Five leads and air tubes, a bundle about 21.5 mm across, leave a hollow spindle through a steel hub and a steel stop arm, twisting by up to 110° each way; this part keeps them off the metal edges. From the hub's front end, the hub's bore is 30 mm up to 18 mm and 36.2 mm from there to its rear face at 20 mm, where the stop arm, 10 mm thick with a 31 mm bore, is screwed on afterwards. The space is dry and purged with air, and 60 are needed a year.

Lead sheaths rub here at every tilt, so the surface must be smooth and softer than steel. Acetal slides well and turns cleanly from bar. At 60 a year a mould would not pay.

The guide is a tube, 30 mm long, so it lines hub and stop arm from end to end. Its bore is 26 mm, which leaves over 2 mm round the bundle. The outside is 29.8 mm, for an easy fit in the hub, and the wall is 1.9 mm.

It needs no screw or glue. A collar of 36 mm, 1.9 mm thick, drops into the hub's 2 mm recess, and the stop arm traps it there with 0.1 mm of play.

Both mouths are chamfered, 1 mm at the front and 1.2 mm at the rear, so the leads meet no sharp edge as they twist.

The part in FreeCAD (millimetres):

```python
"""Cable guide. z runs rearward along its axis, and the hub's front end lies at z = 21."""

import FreeCAD as App
import Part
from FreeCAD import Vector

PLAY = 0.1
SHAFT_BORE = 18
BRAKE_HUB_NOSE = 21
BRAKE_HUB_TOP = 41
GUIDE_IN, GUIDE_OUT, GUIDE_COLLAR = 13, 15, 2
DOG_THICK = 10
GUIDE_END = BRAKE_HUB_TOP + DOG_THICK
CABLE_GUIDE = [(GUIDE_IN, BRAKE_HUB_NOSE, 1), (GUIDE_OUT - PLAY, BRAKE_HUB_NOSE, 0.3), (GUIDE_OUT - PLAY, BRAKE_HUB_TOP - GUIDE_COLLAR), (SHAFT_BORE, BRAKE_HUB_TOP - GUIDE_COLLAR, 0.3), (SHAFT_BORE, BRAKE_HUB_TOP - PLAY, 0.3),
               (GUIDE_OUT - PLAY, BRAKE_HUB_TOP - PLAY), (GUIDE_OUT - PLAY, GUIDE_END, 0.3), (GUIDE_IN, GUIDE_END, 1.2)]  # its collar is caught between hub and stop arm


def chamfered(profile):
    """A turned section's corners, with its chamfers worked in."""
    points = []
    for before, p, after in zip(profile[-1:] + profile[:-1], profile, profile[1:] + profile[:1]):
        here = Vector(p[0], 0, p[1])
        if len(p) > 2:
            for q in (before, after):
                along = Vector(q[0], 0, q[1]) - here
                points.append(here + along * (p[2] / along.Length))
        else:
            points.append(here)
    return points


def section(profile):
    points = chamfered(profile)
    return Part.Face(Part.makePolygon(points + points[:1]))


result = section(CABLE_GUIDE).revolve(Vector(0, 0, 0), Vector(0, 0, 1), 360)
Part.show(result)
```
